The power switch of a toy drone sits inside the hull, and a fingertip must work it from below. From the switch's lower face, its knob points down: 1.5 mm square, 2.0 mm long, with 2 mm of sideways travel. The hull's floor lies from 1.1 to 1.9 mm below that face and has a slot under the knob, 6.0 mm long in the direction of travel and 3.5 mm wide. The piece that joins finger and knob goes on before the switch is lowered into the hull, must never drop out through the slot, and may stand up to 2 mm proud of the hull. Output is 200,000 a year.

The knob ends almost level with the hull's outer skin, too short for a finger, so the slider lengthens it. I mould it in PP, which can be pressed on the knob without splitting.

A pocket 1.42 mm square grips the 1.5 mm knob, with a chamfer to lead it in. The outer block is 3.1 mm square and stands about 1.1 mm proud of the hull, enough for a fingertip. In the slot it has 0.2 mm on each side and 0.45 mm at each end of its 2 mm travel, so the switch's own stops end the movement.

A flange 0.7 mm thick sits above the hull's floor. At 4.8 mm it is wider than the 3.5 mm slot, so the slider stays inside even if it comes off the knob. It clears the floor by 0.25 mm and doesn't rub.

The part in build123d (millimetres):

```python
"""Switch slider. Pressed home on the switch's knob before the switch goes into the hull. Its flange is wider than the slot in the hull's floor.
Z = 0 is the flange's upper face, 0.15 mm below the switch's lower face. The knob travels along X."""

from build123d import *

RIB_T = 0.7
KNOB = 1.5
KNOB_L = 2
SLIDER, SLIDER_GAP, SLIDER_TIGHT = 3.1, 0.15, 0.08
DOWN = (Align.CENTER, Align.CENTER, Align.MAX)

with BuildPart() as slider:
    with BuildSketch():
        RectangleRounded(SLIDER + 0.2, SLIDER + 1.7, 0.4)
    extrude(amount=-RIB_T)
    with BuildSketch():
        RectangleRounded(SLIDER, SLIDER, 0.4)
    extrude(amount=-KNOB_L - 0.9)
    fillet(slider.faces().sort_by(Axis.Z)[0].edges(), 0.3)
    Box(KNOB - SLIDER_TIGHT, KNOB - SLIDER_TIGHT, KNOB_L - SLIDER_GAP, align=DOWN, mode=Mode.SUBTRACT)
    chamfer(slider.faces().sort_by(Axis.Z)[-1].inner_wires()[0].edges(), 0.3)

result = slider.part
```
